Cooling air full of soot and spray blows through an exoskeleton's power pack, and the controller board needs a sealed hood of its own. The board, 110 x 80 mm and 1.6 mm thick, stands on standoffs at (±50, ±35), 8 mm off a plate that is flat but for two pockets, 3 mm deep, from 3 to 42 mm either side of the board's middle. From its middle, two connectors at (±26, 14) have shrouds of 34 x 20 mm with a 0.6 mm latch barb, and flange seals that press against the hood's underside 26 mm above the plate; each has M3 threads 21 mm to either side. An M8 socket stands at (−44, −12). The plate has M4 threads at (±35, ±50) and carries a foam gasket, 1.5 mm thick, to be squeezed to 1 mm. Plugging in pushes with about 100 N. Neighbouring units leave 125 x 115 mm and 30 mm of height for the hood. Twenty are made a year.

With 20 a year a mould can't pay, so the hood is printed in PA12 powder, in a flame-retardant grade.

It is a box of 119 x 89 mm with 2 mm walls, 2.5 mm clear of the board all round. The roof is 2 mm thick and ends 28 mm above the plate, which puts its underside at the 26 mm that the connector flanges need. Every lead plugs in from outside, so no cable has to be sealed through a wall.

The shroud openings are 35.6 x 21.6 mm, to let the barbs through. Screws through 3.4 mm holes beside them draw the flanges up against the roof. The roof alone can't keep the push of a plug off the solder joints, though: under 100 N, 2 mm of PA12 (1,700 MPa) across 115 x 85 mm give 2 to 5 mm, depending on how firmly the walls hold the edges, and the board, which is about as stiff, bends with it. So the designer of plate and board is asked for three more standoffs between the two, 8 mm high, at (0, 14) and (±47, 14): they stand beside the pockets, under the ends of the connectors, and pass the push to the plate. Each needs an M3 thread in the plate and, on the board's underside, a spot 7 mm wide without tracks or pins. The board only rests on them, since the connectors leave no room for screws there, and the hood's shape stays the same.

Four ears, 4 mm thick, stand outside the walls for the M4 screws. Under each a foot 1 mm high meets the plate and sets the gasket's squeeze.

The part in CadQuery (millimetres):

```python
"""Controller hood. It keeps the cooling air's water and soot from the board. The sockets seal against its underside, and no lead passes it"""

import cadquery as cq

FOAM_GAP = 1
COVER_EAR_T = 5
FOOT_D = 8
M8_HOLE = 8.2
CONTROLLER = (110, 80)
HOOD_H, HOOD_WALL, HOOD_ROOM, HOOD_EARS = 28, 2, 2.5, [(y, z) for y in (-35, 35) for z in (-50, 50)]
HEADER_SHROUD = (34, 20, 14)
HEADER_SCREW_X = 21
BARB = (6, 0.6, 3)
HEADERS = {"A": (-26, 14), "B": (26, 14)}
FAN_SOCKET = (-44, -12)
CLEARANCE = {3: 3.4, 4: 4.5, 5: 5.5, 6: 6.6}


def round_controller(room, low, high):
    x, y = (size + 2 * room for size in CONTROLLER)
    return cq.Workplane("XY", origin=(0, 0, low)).rect(x, y).extrude(high - low).edges("|Z").fillet(room)


def shroud(play=0):
    x, y = (size + 2 * play for size in HEADER_SHROUD[:2])
    return (
        cq.Workplane("XY", origin=(0, 0, HOOD_H - HOOD_WALL))
        .pushPoints(list(HEADERS.values()))
        .rect(x, y)
        .extrude(HOOD_WALL)
        .edges("|Z")
        .fillet(3 + play)
    )


HEADER_SCREWS = [(x + k * HEADER_SCREW_X, y) for x, y in HEADERS.values() for k in (-1, 1)]

ears = (
    cq.Workplane("XY", origin=(0, 0, FOAM_GAP))
    .pushPoints([(x, y * 0.75) for x, y in HOOD_EARS])
    .slot2D(abs(HOOD_EARS[0][1]) / 2 + 10, 10, 90)
    .extrude(COVER_EAR_T - FOAM_GAP)
)
feet = cq.Workplane("XY").pushPoints(HOOD_EARS).circle(FOOT_D / 2).extrude(FOAM_GAP)
ear_holes = cq.Workplane("XY").pushPoints(HOOD_EARS).circle(CLEARANCE[4] / 2).extrude(COVER_EAR_T)

part = (
    round_controller(HOOD_ROOM + HOOD_WALL, FOAM_GAP, HOOD_H)
    .union(ears)
    .cut(round_controller(HOOD_ROOM, 0, HOOD_H - HOOD_WALL))
    .union(feet)
    .cut(ear_holes)
    .cut(shroud(BARB[1] + 0.2))
)
for spots, hole in ((HEADER_SCREWS, CLEARANCE[3]), ([FAN_SOCKET], M8_HOLE + 0.3)):
    part = part.faces(">Z").workplane(origin=(0, 0, 0)).pushPoints(spots).hole(hole, HOOD_WALL)

result = part
```
